Left leg of a robot's folding camera mast. Datum: the fold axis and the leg's middle plane; z up, x outward.
- Fold: turns on an 8 mm journal, between washers 11 mm apart (x ±5.5).
- A fixed 3 mm pin points down from the journal to 7 mm from the axis, centred at x −3.9. It must stop the leg upright and after a quarter turn forwards, to −y.
- Tilt axis at z 59: a clutch ring for a 6 mm bore, on a 9 mm sleeve, enters from the inner face at x −7 and ends at x 3.6.
- A tie bar meets the inner face at z 44, held by an M2.5 screw from outside.
- The camera barrel, centred on the tilt axis beside the leg, is 17 across.
- A push of 100 N at the tilt axis, against the stop, may fall on this leg alone.
- Rain and knocks; 100 a year.

The hard spot is the stop. 100 N × 59 mm = 5.9 N m meets the pin, with the leg upright, about 5.5 mm from the axis, so some 1,070 N presses along 3 mm of a round pin. Folded is worse: the round shank leaves only 2 mm of flat against the pin, about 4.7 mm from the axis, so some 1,260 N presses there, or 630 N on each millimetre. That dents the flat. At three times the yield of 7075, 1,500 MPa, the dent is about 0.4 mm wide and 0.015 mm deep, and lets the tilt axis move 0.2 mm. The notch also has a sharp inner corner, which raises the stress. That decides for 7075, with a yield near 500 MPa.

The eye stays closed, and is notched on its inner side only, 3.3 mm deep over a quarter turn. Behind the notch 7.7 mm of the eye's 11 mm remains. Where the bore opens at the flats, the round shank would leave an edge of only 0.17 mm beside it. Both mouths have a 0.3 mm chamfer, which takes this edge right off, so that no sliver tears off into the washers.

The shank is solid bar, turned to 13.8 mm. Above z 40 it becomes a block 14 mm thick and 17 wide, with a round top that matches the barrel. The clutch bore is blind, 10.6 mm deep, so water cannot enter from outside; 3 mm is left behind it, under a shallow 14 mm recess.

Turning gives the shank, and milling from both sides gives the flats, notch and head.

CAD program (FreeCAD, mm):

```python
"""Mast leg."""

import FreeCAD as App
import Part
from FreeCAD import Vector

LEG_LENGTH = 59
LEG_X = 22
LEG_D = 14
LEG_FLATS = 11
TIE_DROP = 15
FOLD_JOURNAL = 8
BARREL_D = 17
BARREL_LENGTH = 29.4
CLEARANCE = {2: 2.4, 2.5: 2.9, 3: 3.4, 4: 4.5, 5: 5.5, 6: 6.6}
X = Vector(1, 0, 0)


def slab(xs, ys, zs):
    """A block between the given limits."""
    size = [abs(b - a) for a, b in (xs, ys, zs)]
    return Part.makeBox(*size, Vector(min(xs), min(ys), min(zs)))


def both(half):
    return -half, half


def drill(shape, at, d, depth, way, lead=0):
    """A hole from the given mouth, with a lead-in chamfer."""
    if lead:
        mouth = d / 2 + lead
        shape = shape.cut(Part.makeCone(mouth, 0, mouth, at, way))
    return shape.cut(Part.makeCylinder(d / 2, depth, at, way))


SLIP_BORE = 6
SLIP_FLOOR = 13.3
BARREL_FRONT = 2.4
LEG_NECK, LEG_HEEL, LEG_CAP = LEG_LENGTH - 19, -7, (14, 0.4)


def make_mast_leg():
    """The left leg. The fold's axis is X, in a closed eye that is notched on its inner side only; the tilt's lies LEG_LENGTH above it."""
    half, neck = LEG_D / 2, LEG_NECK
    leg = Part.makeCylinder((LEG_D - 0.2) / 2, neck - LEG_HEEL, Vector(0, 0, LEG_HEEL))
    heel = [e for e in leg.Edges if abs(e.CenterOfMass.z - LEG_HEEL) < 1e-4]
    leg = leg.makeChamfer(0.5, heel)

    r = BARREL_D / 2
    low_left, low_right = Vector(-half, -r, neck), Vector(-half, r, neck)
    left, right = Vector(-half, -r, LEG_LENGTH), Vector(-half, r, LEG_LENGTH)
    outline = Part.Wire([
        Part.makeLine(low_left, low_right),
        Part.makeLine(low_right, right),
        Part.Arc(right, Vector(-half, 0, LEG_LENGTH + r), left).toShape(),
        Part.makeLine(left, low_left),
    ])
    leg = leg.fuse(Part.Face(outline).extrude(X * LEG_D)).removeSplitter()

    for side in (-1, 1):
        leg = leg.cut(slab((side * LEG_FLATS / 2, side * LEG_D), both(half), (LEG_HEEL, 8.3)))
        # A chamfer of 0.3 at the journal's mouth takes off the feather edge beside it
        mouth = FOLD_JOURNAL / 2 + 0.3
        leg = leg.cut(Part.makeCone(mouth, 0, mouth, Vector(side * LEG_FLATS / 2, 0, 0), X * -side))
    leg = leg.cut(slab((-2.2, -half), (-LEG_D, 1.5), (-LEG_D, 1.5)))  # the stop pin's quarter turn
    for z, d in ((0, FOLD_JOURNAL), (LEG_LENGTH - TIE_DROP, CLEARANCE[2.5])):
        leg = drill(leg, Vector(half, 0, z), d, LEG_D, X * -1)
    slip_depth = BARREL_LENGTH / 2 - BARREL_FRONT + SLIP_FLOOR - LEG_X + half
    leg = drill(leg, Vector(-half, 0, LEG_LENGTH), SLIP_BORE, slip_depth, X, lead=0.3)
    leg = drill(leg, Vector(half, 0, LEG_LENGTH), *LEG_CAP, X * -1)
    return leg.removeSplitter()


result = make_mast_leg()
Part.show(result)
```
